- Purpose: carries the controller board of a robot car above its deck. Datum: the plate's middle, mm.
- Support: two standoffs, 4.7 across flats, with M3 studs at (±30, 0). The studs rise 6 above the standoffs.
- Board: 53.3 in x; from -35.5 to 33 in y. Four M3 screws at (±10, ±10), on spacers 3 high.
- The board's underside must not touch nuts or studs.
- Handling: a finger pushes wires into terminals with about 20 N at (-3, -28).
- Quantity: 5,000 a year, for indoor use.

A flat carrier with a few holes suits laser-cut acrylic. At 3 mm thick, the plate leaves 3 mm of stud above it: enough for a 2.4 mm nut, and level with the board's underside.

The plate is 70 x 80 mm with 4 mm corners. It reaches past the board on all sides, and leaves 3.4 mm of material outside each stud hole.

Both posts lie on one line, so the push on the terminals tips the plate: 20 N x 28 mm = 0.56 N·m. Spread over the width left between the holes this is only 6 MPa, but it gathers at the posts, so the learner should support that edge.

Four more holes follow an Arduino Uno. Two of them lie at y = -33.1, which gives the Uno's 52.1 and 50.8 mm along that board. At y = -32.5 they would be about 0.6 mm short, and not all four of its screws would enter.

CAD program (CadQuery, mm):

```python
"""Controller plate. The origin is its middle, on its underside. Four holes follow an Arduino Uno."""

import cadquery as cq

M3_HOLE = 3.2
SHEET = 3
CARRIER_L = 70
CARRIER_W = 80
CARRIER_R = 4
CARRIER_PITCH = 60
BOARD_SCREW_PITCH = 20
UNO_HOLES = [(-24.1, 19), (24.1, 17.7), (-19, -33.1), (8.9, -33.1)]

plate = (
    cq.Workplane("XY")
    .box(CARRIER_L, CARRIER_W, SHEET, centered=(True, True, False))
    .edges("|Z")
    .fillet(CARRIER_R)
)

holes = (
    cq.Workplane("XY")
    .rarray(CARRIER_PITCH, 1, 2, 1)
    .circle(M3_HOLE / 2)
    .extrude(SHEET)
    .rarray(BOARD_SCREW_PITCH, BOARD_SCREW_PITCH, 2, 2)
    .circle(M3_HOLE / 2)
    .extrude(SHEET)
    .pushPoints(UNO_HOLES)
    .circle(M3_HOLE / 2)
    .extrude(SHEET)
)

result = plate.cut(holes)
```
